Each leg of our walking drone is raised by a small geared motor through one open gear pair. You design the driving gear, and your choice of teeth will also be cut on the driven wheel.

- Ratio 3.5 to 1, axes 54 mm apart. The wheel's toothed face is 6 mm wide and starts 2 mm from the shaft's shoulder.
- Shaft: 10 mm diameter with a 3 mm key whose top stands 6.2 mm from the axis. Shoulder and clip groove are 8 mm apart, and the gear must slide on by hand.
- In the reference position the key points at the wheel's axis, and a wheel tooth lies on that line.
- Torque on the driven wheel: 15 N m rated, 30 N m peak in hard landings, both ways. It moves back and forth over about 50 degrees of the wheel.
- Grease behind a guard; some grit will get in.

Quantity: 120 a year.

Ratio and centre distance give pitch diameters of 24 and 84 mm. With module 1 that is 24 and 84 teeth, a standard hob and no undercut.

The peak on the pinion is 30 / 3.5 = 8.6 N m, or 714 N at the teeth. Over the wheel's 6 mm face the root stress is about 714 / (6 × 1 × 0.34) = 350 MPa. The same few teeth take every landing, in grease that may hold grit, so their flanks must be hard. I use 42CrMo4, hobbed and then hardened.

The gear is 8 mm wide and fills the shaft between shoulder and clip. It covers the wheel's whole face, and the key bears over its full length.

The keyway is 3.04 mm wide, a sliding fit, and reaches 6.4 mm from the axis. That leaves about 4.2 mm of steel below the tooth roots. A tooth gap is centred on the keyway, so the wheel's tooth meets it in the reference position. One end of the bore has a lead-in.

The model, in CadQuery:

```python
"""Pinion. A gap faces the wheel along x, and so does the keyway. z = 0 is the end at the clip; the end with the lead-in meets the shaft's shoulder."""

import math
import cadquery as cq


def sin(degrees):
    return math.sin(math.radians(degrees))


def cos(degrees):
    return math.cos(math.radians(degrees))


def polar(radius, angle):
    return radius * cos(angle), radius * sin(angle)


MODULE = 1
PINION_TEETH = 24
BACKLASH = 0.08
PINION_W = 8
OUTPUT_D = 10
KEY_W = 3
KEY_TOP = 6.4
KEYWAY_W = KEY_W + 0.04  # the middle of D10, DIN 6885's sliding fit: the pinion goes on by hand
LEAD_IN = 0.4


def gear(plane, teeth, phase):
    """Involute teeth, 20 degrees, of which number 0 stands at phase."""
    pitch = MODULE * teeth / 2
    base, root, tip = pitch * cos(20), pitch - 1.25 * MODULE, pitch + MODULE
    step = 180 / teeth

    def roll(r):
        angle = math.acos(min(base / r, 1))
        return math.degrees(math.tan(angle) - angle)

    def half(r):
        return 90 / teeth - math.degrees(BACKLASH / 4 / pitch) + roll(pitch) - roll(r)

    sketch = cq.Workplane(plane).moveTo(*polar(root, phase - step))
    for k in range(teeth):
        middle = phase + k * 360 / teeth
        sketch = (
            sketch.lineTo(*polar(root, middle - half(root)))
            .lineTo(*polar(base, middle - half(base)))
            .threePointArc(polar(pitch, middle - half(pitch)), polar(tip, middle - half(tip)))
            .lineTo(*polar(tip, middle + half(tip)))
            .threePointArc(polar(pitch, middle + half(pitch)), polar(base, middle + half(base)))
            .lineTo(*polar(root, middle + half(root)))
            .lineTo(*polar(root, middle + step))
        )
    return sketch.close()


keyway = cq.Workplane("XY").box(KEY_TOP, KEYWAY_W, PINION_W, centered=(False, True, False))

result = (
    gear("XY", PINION_TEETH, 180 / PINION_TEETH)
    .extrude(PINION_W)
    .faces(">Z")
    .workplane(origin=(0, 0, PINION_W))
    .cskHole(OUTPUT_D, OUTPUT_D + 2 * LEAD_IN, 90)
    .cut(keyway)
)
```
